Design the adjustable end of a push rod that swings the load rollers of a pallet truck, 300 a year at two per truck.

Datum is the axis of the 25 mm pin that joins it to the roller arm; the rod lies toward -y. The pin runs in a bush of 28 outside diameter and 30 long. The arm's two cranks stand 32 mm apart. The rod pushes with 29 kN.

A right-hand M20 x 1.5 stud on the rod's axis sets the length. It enters 24 mm at mid setting, and its mouth should be no more than 100 mm from the pin, so that spanners reach the lock nut. The arm turns on another 25 mm pin, 35 mm from ours. As the arm swings, that pin moves from straight below to (-25, -24).

The cranks allow 30 mm of width with 1 mm of play each side. With the bush as wide as that, the pressure is 29,000/(25 x 30) = 39 MPa.

At this thickness I plasma-cut the profile from S355 plate, ream the eye and tap the shank. The eye has a 19 mm radius, and the shank is 32 deep, which leaves 6 mm above and below the thread.

The arm's pin decides the rest. At the end of its swing its top edge would be 4 mm inside the shank, so a recess of 16 mm radius clears it by 3.5. That leaves 24 x 30 mm, off centre. Compression and bending together come to about 77 MPa.

The mouth is 80 mm from the pin. The thread runs 30 deep, 6 more than the stud needs at mid setting, and the drilled hole stays 7 mm clear of the recess.

CAD program (OpenSCAD, mm):

```openscad
// Rod end.

$fn = 96;

LINK_L = 180;
CRANK = 40;
ARM_THROW = 35;
ARM_L = ARM_THROW * LINK_L / CRANK;  // so that the rollers go down as far as the frame goes up
MAIN_BUSH_OD = 28;
ROD_T = 30;
ROD_EYE = 19;
ROD_THREAD = [20, 1.5];
ROD_END_L = 80;  // length from the pin to the mouth
ROD_PAD = [50, 32];  // the shank's depth is the 32, and the 50 isn't used here
ROD_TAP = [30, 37];  // depths of thread and drilled hole
ROLLER_D = 80;
ARM_PIVOT_Z = 153;
ARM_ANGLE = -asin((ARM_PIVOT_Z - ROLLER_D / 2) / ARM_L);
BORE_LEAD = 0.5;
eps = 0.01;

// The eye and shank, seen from the side.
module profile() {
    difference() {
        union() {
            translate([-ROD_END_L, -ROD_PAD[1] / 2])
                square([ROD_END_L, ROD_PAD[1]]);
            circle(ROD_EYE);
        }
        circle(d = MAIN_BUSH_OD);
        rotate(ARM_ANGLE)
            translate([0, -ARM_THROW])
                circle(ARM_THROW - ROD_EYE);  // clear of the arm's pin
    }
}

// Chamfers both mouths of a bore with diameter d through thickness t.
module lead_in(d, t) {
    for (side = [0, 1])
        mirror([0, 0, side])
            translate([0, 0, t / 2 - BORE_LEAD - eps])
                cylinder(h = BORE_LEAD + 2 * eps, r1 = d / 2 - eps, r2 = d / 2 + BORE_LEAD + eps);
}

// A drilled hole with its point, up from its mouth at the origin.
module blind_hole(d, depth) {
    rotate_extrude()
        polygon([[0, -eps], [d / 2, -eps], [d / 2, depth], [0, depth + 0.3 * d]]);
}

// The tapped hole for the push rod's stud.
module stud_hole() {
    blind_hole(ROD_THREAD[0] - ROD_THREAD[1], ROD_TAP[1]);
    translate([0, 0, -2 * eps])
        cylinder(h = ROD_TAP[0] + 2 * eps, d = ROD_THREAD[0]);
}

difference() {
    rotate([90, 0, 90])
        difference() {
            linear_extrude(ROD_T, center = true)
                profile();
            lead_in(MAIN_BUSH_OD, ROD_T);
        }
    translate([0, -ROD_END_L, 0])
        rotate([-90, 0, 0])
            stud_hole();  // M20 x 1.5
}
```
